- Insulates the top of a chiller's tank, with coolant at -10 to 25 °C in a room at 25 °C and 60% humidity. A tray below catches drips.
- Datum: centre of the tank's top, y to the rear. The top measures 202 x 161 mm. Foam on the four walls reaches x ±111 and y ±87.5; at front and rear it ends 2 mm below the tank's top.
- Fittings that stand up: 50 mm neck at (0, 46.5), 28 mm boss at (18, -12.5), 14 mm fittings at (-86, 6.5) and (-22, -18.5). The shortest are 12 mm high and must stay accessible.
- Two 8 mm refrigerant tubes rise at (-70, -68) and (62, -68). Their pipes turn level about 60 mm up, toward (-112, -112.5) and (30, -173.5). The second tube carries a 12 mm reducer, from whose side a 2.2 mm capillary runs straight to the front, 29 mm up. All are already brazed when this part goes on from above.
- Limits: rear panel at y 89; a lagged vessel, 48 mm across, at (-112, -112.5).
- Needed: 2,000 a year.

The difficulty is fitting a sheet over pipes that are already brazed at both ends. From each tube a slit runs to the front edge, in the direction in which the pipe leaves overhead. The foam opens there, passes the pipe and springs back. Round the 8 mm tube the hole is 7 mm, and with the slit it stretches open over the 12 mm reducer. The capillary lies up to 6 mm beside its slit, so the foam is bent aside there as it goes down.

The sheet is closed-cell foam, so room moisture can't soak through to the cold steel. But wherever a gap lets room air reach the steel, it sweats. Slits 3 mm wide would stay open, and holes 3 mm larger than their fittings would leave 1.5 mm all round. So the slits are plain knife cuts, which the model draws 0.2 mm wide, and contact adhesive holds their edges together once the sheet is on. The holes are tight. At front and rear there is also a 2 mm gap above the wall foam. Before the sheet goes on, a strip of 3 mm closed-cell foam tape, 7 mm wide, is stuck along the wall foam's upper edge, in front of the tank's edge and behind it, and the sheet, which is glued down to the tank's top, squeezes it to 2 mm. A steel-rule die cuts outline, holes and slits in one stroke.

It measures 222 x 175 mm and so covers the upper edges of the wall foam as well. Holes are 1 mm smaller than their fittings, so that the foam stretches and grips them.

At 10 mm thickness the shortest fittings still stand 2 mm proud. With 0.036 W/mK and 8 W/m²K at the surface, a tank at 0 °C gives 25 - 25 x 0.125 / (0.125 + 0.278) = 17 °C outside, just above the dew point of 16.7 °C. At -10 °C it is 14 °C, so the foam sweats and the tray has to catch it.

The part in CadQuery (millimetres):

```python
"""Top foam. Slit under the two refrigerant lines, so that it goes on after brazing."""

import cadquery as cq

THIN = 1
WALL_Y = 99
PORT_X = {"Outlet": -50, "Return": -86}
TANK_HALF = 100
TANK_FRONT = 211
TANK_BACK = 366
FOAM = 10
TANK_Y = (TANK_FRONT + TANK_BACK) / 2
NECK_Y = 335
NECK_D = 50
NIPPLE_D = 14
RETURN_AT = (PORT_X["Return"], 295)
PROBE_AT = (-22, 270)
LEVEL_AT = (18, 276)
LEVEL_BOSS_D = 28
COIL_R = 68
TUBE_D = 8
FEED_AT, RISER_AT = ((x, TANK_Y - COIL_R) for x in (62, -70))
SUCTION_AT = (-112, 176)
GAS_VALVE_AT = (75, WALL_Y + 16)
GAS_LINE = [(GAS_VALVE_AT[0] - 45, GAS_VALVE_AT[1]), FEED_AT]
SUCTION = [RISER_AT, SUCTION_AT]
TOP_HOLES = [((0, NECK_Y), NECK_D), (RETURN_AT, NIPPLE_D), (PROBE_AT, NIPPLE_D), (LEVEL_AT, LEVEL_BOSS_D)]


def make_foam(size, holes=()):
    """Closed-cell sheet that keeps the cold tank dry"""
    foam = cq.Workplane("XY").rect(*size)
    for at, d in holes:
        foam = foam.moveTo(*at).circle(d / 2)
    return foam.extrude(FOAM)


size = (2 * (TANK_HALF + THIN + FOAM), TANK_BACK - TANK_FRONT + 2 * FOAM)
half = [(0, 0.1), (70, 0.1)]                  # a knife cut, drawn 0.2 mm wide
tubes = [(FEED_AT, TUBE_D), (RISER_AT, TUBE_D)]
foam = make_foam(size, [((x, y - TANK_Y), d - 1) for (x, y), d in TOP_HOLES + tubes])     # tight, to keep room air out
for riser, away in ((SUCTION[0], SUCTION[1]), (GAS_LINE[1], GAS_LINE[0])):
    plane = cq.Plane(
        origin=(riser[0], riser[1] - TANK_Y, 0),
        xDir=(away[0] - riser[0], away[1] - riser[1], 0),
        normal=(0, 0, 1),
    )
    slit = cq.Workplane(plane).polyline([(u, -v) for u, v in half] + half[::-1]).close().extrude(FOAM)
    foam = foam.cut(slit)

result = foam
```
